Design the piece that carries a short-circuit plunger's blow to the latch of a breaker pole. It stands in the plunger's cup, 2.8 mm across, whose floor lies 10.1 mm below the face of a fixed steel core at rest. From there it passes up through a return spring of 1.9 mm inside and 2.4 mm outside diameter, then through the core's 1.8 mm bore. The latch's peg waits on the same axis, about 8 mm above the core's face. The plunger rises 3.6 mm; it should gather speed for about 1 mm, then push the peg at least 0.8 mm to free the latch. The spring is 13 mm long when free, has 0.28 N/mm, and must hold piece and plunger down with at least 1.2 N. In a 10 kA fault the plunger pulls with up to 21 N. Core and plunger are live steel, while the latch is plastic. Two are used per breaker, or 400,000 a year.

A steel rod would bridge the air gap between plunger and core and lead flux past it, so the striker is moulded in PBT-GF30. It lies in the mould's parting face and is gated on its head.

The total length is 17 mm. From the cup's floor to the peg is about 10.1 + 8 = 18.1 mm, which leaves 1.1 mm of free run and 2.5 mm of push.

The rod is 1.6 mm thick, with 0.1 mm on each side in the core's bore and 0.15 mm in the spring. A pull of 21 N on its 2.0 mm² gives about 10 MPa in compression.

The head, 2.65 mm across, centres the rod in the cup and gives the spring a seat. It is 1.5 mm thick, so the spring is squeezed to 10.1 - 1.5 = 8.6 mm and presses with (13 - 8.6) x 0.28 = 1.2 N. That one spring returns both striker and plunger, and nothing has to join them.

CAD program (CadQuery, mm):

```python
"""Striker."""

import cadquery as cq

CUP_D = 2.8
STRIKER_D = 1.6
STRIKER_L = 17
STRIKER_HEAD = 1.5

result = (
    cq.Workplane("XY")
    .circle((CUP_D - 0.15) / 2)
    .extrude(STRIKER_HEAD)
    .union(cq.Workplane("XY").circle(STRIKER_D / 2).extrude(STRIKER_L))
)
```
